A helicopter's tail boom is a 40 mm aluminium tube, held at its front end by two clamps 50 mm apart. I need their lower halves, which stand on the frame's deck.

With the tube's axis as datum, the deck's flat top is 45 mm below. It has M5 threads 28 mm either side of the axis. Long screws come down from the upper clamp half, which ends 0.5 mm above the axis and is 68 mm wide and 16 mm along the tube.

The tail rotor pushes sideways with up to 44 N, 1,221 mm behind the front clamp. If the clamps take all of it, the rear one sees 44 × 1,221 / 50 = 1.1 kN sideways at the tube's axis. The tube must not turn. Vibration is constant, and spray mist gets in through a vent in the cover above. Two go on each aircraft, 400 a year.

The saddle is a short tower that must not tip: 1.1 kN at 45 mm is 49.5 N m. On a foot 68 mm wide the far screw acts 62 mm from the tipping edge and feels 800 N, well within an M5. So I keep the full width from tube to deck, and the 5.5 mm screw holes run right through the block. The screws then press cap, tube and saddle onto the deck together.

It is milled from 6061-T6, anodised, and 16 mm thick to match the upper half. The flat faces stop 0.5 mm below the axis, which leaves a 1 mm gap, so the tube is gripped first.

The middle under the tube does little, so a window 36 mm wide and 13 mm high takes weight out. It leaves 6 mm under the bore and 6 mm at the foot. Its 5.5 mm corners suit a stout cutter. Everything but the two long holes and the faced-off back is cut from one side.

The model, in CadQuery:

```python
"""Boom saddle. The tube's axis is z, and +y points down to the deck."""

import cadquery as cq

CLEAR = {3: 3.4, 4: 4.5, 5: 5.5, 6: 6.6, 8: 9.0}
DECK_Z = 505
DECK_T = 10
DECK_TOP = DECK_Z + DECK_T
SPLIT = 0.5  # half the gap of a split clamp
BOOM_Z = 560
BOOM_D = 40
BOOM_CLAMP_W = 68
BOOM_CLAMP_T = 16
BOOM_CLAMP_BOLT = 28
SIDES = (1, -1)


def half_clamp(width, height, bore, thickness):
    """Half a clamp round a tube along z."""
    tube = cq.Workplane("XY").circle(bore / 2).extrude(thickness, both=True)
    return (
        cq.Workplane("XY", origin=(0, SPLIT, 0))
        .box(width, height - SPLIT, thickness, centered=(True, False, True))
        .cut(tube)
    )


def make_boom_saddle():
    height = BOOM_Z - DECK_TOP
    v0, v1 = 26, height - 6
    window = (
        cq.Workplane("XY", origin=(0, (v0 + v1) / 2, 0))
        .box(36, v1 - v0, 2 * BOOM_CLAMP_T)
        .edges("|Z")
        .fillet(5.5)
    )
    bolts = (
        cq.Workplane("XZ")
        .pushPoints([(s * BOOM_CLAMP_BOLT, 0) for s in SIDES])
        .circle(CLEAR[5] / 2)
        .extrude(-height)
    )
    return half_clamp(BOOM_CLAMP_W, height, BOOM_D, BOOM_CLAMP_T).cut(window).cut(bolts)


result = make_boom_saddle()
```
